- Closes the outer end of a robot's wheel hub, so that mud and water don't reach the motor shaft and its key.
- Datum: the hub's end face, z outward.
- Hub: steel, bore 33 mm, with a 0.5 mm chamfer and free for more than 30 mm inward. Its end is 39.96 mm outside.
- The wheel has a 40 mm bore, sits on the last 8 mm of the hub and is changed by sliding it off over the hub's end. The cap should stay in place meanwhile.
- No working load, but kerbs and stones scrape past it.
- -20 to +50 °C, washing with a hose.
- Six to a robot, 72 a year.

A plain plug, turned from aluminium bar and left bare, is enough. It has no screws to lose and no thread to clog.

The spigot is 32.97 mm across and 7 mm long, and is set in the 33 mm bore with high-strength retaining compound, which holds and seals it. A press fit would do without compound, but with 0.06 mm of grip the solid spigot would press with about 50 MPa and swell the hub's 3.5 mm wall by about 0.04 mm across. That is all the play that the wheel has, so it could stick on the hub.

Aluminium shrinks more than steel: 40 K of frost take 33 x 40 x 11e-6 = 0.015 mm. That is a quarter of such a grip, so it pulls on the bond with a quarter of the pressure, about 12 MPa. A high-strength compound holds about 25 in shear on steel, but less on bare aluminium, so the margin is unsure: the first cap is cooled to -20 °C in its hub, and must then neither turn by hand nor let water past, before the others are set. In heat the spigot swells the hub by less than 0.01 mm. The cap is set with the wheel off and wiped clean, so that no compound glues the wheel on. A 0.5 mm chamfer leads it in.

A rim 35 mm across and 3 mm thick stops it on the hub's face and covers the joint. It stays below the hub's 39.96 mm, so the wheel clears the rim. A 1 mm chamfer on the outside lets stones glance off.

The part in CadQuery (millimetres):

```python
"""Hub cap."""

import cadquery as cq

BONDED = 0.015  # gap on the radius, for retaining compound

flange = cq.Workplane("XY").circle(17.5).extrude(3).faces(">Z").edges().chamfer(1)
spigot = cq.Workplane("XY").circle(16.5 - BONDED).extrude(-7).faces("<Z").edges().chamfer(0.5)

result = flange.union(spigot)
```
